Inside each pod of a toy quadcopter, one part holds the motor and the rotor shaft's bushes at the right gear centres. Datum: rotor axis, z = 0 on the pod's ledges.

- Ledges: outboard and at both sides, from radius 10.9 mm, with stops at 12.2 mm.
- Screw: 1.7 x 5 mm from below, 19.1 mm inboard, its head seated at z = -0.8.
- Lamp board: top at z = 0, ending 22.7 mm inboard. Hold its end down.
- Motor: 7 x 20 mm can, 9.75 mm inboard, lower face at z = -2.4, pushed in from above. Its 3.45 mm pinion goes through first. It sheds 2.5 W.
- Bushes: 2 x 4 x 2 mm, outer faces at z = -2.2 and 22.2.
- Gear below: top of its rim at z = -4.2.
- Cowl: ceiling at z = 21.2, with a 6.1 mm hole on the axis.
- Load: 0.5 N upward, 5 mN m.
- 400,000 a year.

Gear centres and press fits decide this part. It is moulded in acetal, which hardly takes up water and so keeps its sizes. The seats of the motor and the upper bush are cored from above and that of the lower bush from below, so the mould's halves must line up well to keep the 9.75 mm.

The motor's sleeve has a wall of about 0.9 mm and holds 12.2 mm of the can. A seat 2.8 mm high is 0.08 mm undersize. Above it the bore has draft, so four narrow crush ribs carry the grip upward. The sleeve is split from z = 3.5, which lets it spring and bares the can to the air.

The 5.5 mm tower has a 3.92 mm seat for a bush at each end. A thin ring rests on the ledges, and a tail takes the screw and covers the lamp board's end. Webs 0.85 mm thick tie the tower to the sleeve and the ring. One rib ends 0.1 mm under the cowl, so thrust can't tip the base.

CAD program (CadQuery, mm):

```python
"""Motor base. The rotor axis is at x = y = 0 and +x points outboard. The ledges, z = 0 in the brief, lie at z = 45.2 (DECK_Z) here."""

import math
import cadquery as cq

ROTOR_SQUARE = 170
ROTOR_S = ROTOR_SQUARE / math.sqrt(2)
DRAFT = 0.8
WALL = 0.8  # thickness of the cowl, and of the floor under the motor
COWL = [(53, 8.2, 6.4, 18), (67.2, 6.2, 5.6, 11.4)]  # over tower and motor, outside: z, radius about the rotor axis, then radius and distance of the end over the motor
PINION_PORT = 4.2
PILOT = 1.3
BOSS = 3.4
BASE_SCREW_S = 101.1
MODULE = 0.3
PINION_TEETH = 9
GEAR_TEETH = 56
CENTRES = MODULE * (PINION_TEETH + GEAR_TEETH) / 2
MOTOR_D = 7
MOTOR_Z = 42.8
BUSH, BUSH_GRIP = (2, 4, 2), 0.08
TOWER_Z, TOWER_D = (43, 67.4), 5.5
DECK_Z, DECK_T, DECK_R, BASE_RIB = 45.2, 1, (11.2, 12.1), 0.85
SLEEVE_TOP, SLEEVE_D, MOTOR_GRIP, CRUSH_GRIP, MOTOR_SEAT_H = 55, 8.7, 0.08, 0.09, 2.8
SLOPE = math.tan(math.radians(DRAFT))


def pin(d, x, y, tip, root, draft=DRAFT):
    """A boss or core pin along z: d across at its tip, with draft toward its root."""
    way = 1 if root > tip else -1
    height = abs(root - tip)
    cone = cq.Solid.makeCone(d / 2, d / 2 + height * math.tan(math.radians(draft)), height, cq.Vector(x, y, tip), cq.Vector(0, 0, way))
    return cq.Workplane(obj=cone)


def rod(d, x, y, z0, z1):
    return cq.Workplane("XY", origin=(x, y, z0)).circle(d / 2).extrude(z1 - z0)


def lead_in(d, x, y, z, way, size=0.3):
    """The chamfer at the mouth of a bore that runs from z along way."""
    cone = cq.Solid.makeCone(d / 2 + size + 0.1, d / 2 - 0.1, size + 0.2, cq.Vector(x, y, z - 0.1 * way), cq.Vector(0, 0, way))
    return cq.Workplane(obj=cone)


def rib(x0, x1, y0, y1, tip, root):
    """A rib along z: that rectangle at its tip, with draft toward its root."""
    g = abs(root - tip) * SLOPE
    return (
        cq.Workplane("XY", origin=((x0 + x1) / 2, (y0 + y1) / 2, tip))
        .rect(x1 - x0, y1 - y0)
        .workplane(offset=root - tip)
        .rect(x1 - x0 + 2 * g, y1 - y0 + 2 * g)
        .loft(ruled=True)
    )


top, tail, floor = DECK_Z + DECK_T, BASE_SCREW_S - ROTOR_S, MOTOR_Z - WALL
stop = COWL[1][0] - WALL - 0.1

gusset = (
    cq.Workplane("XZ")
    .polyline([(2, DECK_Z), (DECK_R[0] + 0.4, DECK_Z), (DECK_R[0] + 0.4, top), (5.5, top + 1.2), (2, top + 5)])
    .close()
    .extrude(1, both=True)
    .intersect(rib(0, DECK_R[1], -BASE_RIB / 2, BASE_RIB / 2, top + 5.5, DECK_Z - 1))
)

# carries the seat's grip on up the sleeve, where the bore has draft
crush = rib(0, MOTOR_D / 2 + 0.3, -0.1, 0.1, SLEEVE_TOP - 0.6, MOTOR_Z - 0.2).cut(
    cq.Workplane("XY", origin=(-1, -1, MOTOR_Z - 1))
    .box((MOTOR_D - CRUSH_GRIP) / 2 + 1, 2, SLEEVE_TOP - MOTOR_Z + 1, centered=False)
)

base = cq.Workplane("XY", origin=(0, 0, DECK_Z)).circle(DECK_R[1]).circle(DECK_R[0]).extrude(DECK_T)
base = base.union(
    cq.Workplane("XY", origin=(tail - 0.3, 0, DECK_Z)).slot2D(12, 3.2).extrude(DECK_T)  # its end holds the lamp board down
)
for a in (-90, 0, 90):
    base = base.union(gusset.rotate((0, 0, 0), (0, 0, 1), a))
base = (
    base.union(pin(TOWER_D, 0, 0, TOWER_Z[1], DECK_Z))
    .union(pin(TOWER_D + 0.3, 0, 0, TOWER_Z[0], DECK_Z))
    .union(pin(SLEEVE_D, -CENTRES, 0, SLEEVE_TOP, DECK_Z))
    .union(pin(SLEEVE_D, -CENTRES, 0, floor, DECK_Z))
    # web, and its stop under the cowl
    .union(rib(-CENTRES, -2, -BASE_RIB / 2, BASE_RIB / 2, SLEEVE_TOP - 1, DECK_Z))
    .union(rib(-4.2, -2, -BASE_RIB / 2, BASE_RIB / 2, stop, SLEEVE_TOP - 1.5))
    .union(pin(BOSS, tail, 0, DECK_Z + 4.8, DECK_Z))
    .union(rib(tail, -CENTRES, -BASE_RIB / 2, BASE_RIB / 2, DECK_Z + 4, DECK_Z))
)

seat, bore = MOTOR_Z + MOTOR_SEAT_H, MOTOR_D - MOTOR_GRIP
base = (
    base.cut(rod(bore, -CENTRES, 0, MOTOR_Z, seat))
    .cut(pin(bore, -CENTRES, 0, seat, SLEEVE_TOP, 0.55))
    .cut(lead_in(MOTOR_D + 0.1, -CENTRES, 0, SLEEVE_TOP, -1, 0.2))
    .cut(rod(PINION_PORT, -CENTRES, 0, floor, MOTOR_Z))
    # the sleeve's split, which also bares the can to the air
    .cut(rib(-CENTRES - 1.2, -CENTRES + 1.2, -6, 6, top + 2.5, SLEEVE_TOP + 1))
)
for a in (45, 135, 225, 315):
    base = base.union(crush.rotate((0, 0, 0), (0, 0, 1), a).translate((-CENTRES, 0, 0)))

base = base.cut(pin(3, 0, 0, TOWER_Z[0] + 1, TOWER_Z[1])).cut(rod(PILOT, tail, 0, DECK_Z, DECK_Z + 5))
for z, way in zip(TOWER_Z, (1, -1)):
    base = base.cut(rod(BUSH[1] - BUSH_GRIP, 0, 0, *sorted((z, z + way * BUSH[2])))).cut(lead_in(BUSH[1], 0, 0, z, way, 0.15))

result = base
```
